A console's sloping deck is 1.5 mm steel sheet and spans 682 mm between its side walls. It needs stiffening from below at two places.

Measured up the slope from the front edge, the underside is free of nuts, holes and grommets from 125 to 203 mm and from 349 to 489 mm. A belt frame of about 7 kg is bolted on between these strips, at 250 to 274 mm. Its weight acts ahead of those screws, at about 205 mm, so the front stiffener takes some 55 N of it, and twice as much when the console is set down hard.

Cables run below the deck, so keep the depth modest. The part is joined before the console is coated and is never seen. Two a year, both alike.

A flat strip adds almost nothing to a sheet in bending, so the metal has to stand away from the deck. I fold 1.5 mm DC01, the deck's own material, into a hat section 15 mm high with a 26 mm crown.

Alone it has a second moment of about 4,000 mm⁴. Under 55 N at mid-span it sags about 0.4 mm, before the deck's own help is counted.

The two brims are 15 mm wide, room for a row of spot welds on each side. The whole is 56 mm wide, which fits the narrower 78 mm strip with space on both sides.

At 660 mm long it ends 11 mm short of each wall, so it needs no fitting between them. The ends are cut square, and there are no holes.

The part in CadQuery (millimetres):

```python
"""Stiffener. A hat section, spot welded under the deck

Drawn upside down: the brims' welded faces lie on z = 0, and the crown, which hangs below the deck, is on top.
"""

import cadquery as cq

SHEET, BEND_R = 1.5, 2
STIFFENER_L = 660
STIFFENER_W = 56
STIFFENER_CROWN = 26
STIFFENER_H = 15

brim, crown = STIFFENER_W / 2, STIFFENER_CROWN / 2
outer_r = BEND_R + SHEET

# half of the section, from the crown's underside out to the brim and back over the top
stiffener = (
    cq.Workplane("YZ", origin=(-STIFFENER_L / 2, 0, 0))
    .moveTo(0, STIFFENER_H - SHEET)
    .lineTo(crown - outer_r, STIFFENER_H - SHEET)
    .tangentArcPoint((BEND_R, -BEND_R))
    .lineTo(crown - SHEET, outer_r)
    .tangentArcPoint((outer_r, -outer_r))
    .lineTo(brim, 0)
    .lineTo(brim, SHEET)
    .lineTo(crown + BEND_R, SHEET)
    .tangentArcPoint((-BEND_R, BEND_R))
    .lineTo(crown, STIFFENER_H - outer_r)
    .tangentArcPoint((-outer_r, outer_r))
    .lineTo(0, STIFFENER_H)
    .mirrorY()
    .extrude(STIFFENER_L)
)

result = stiffener
```
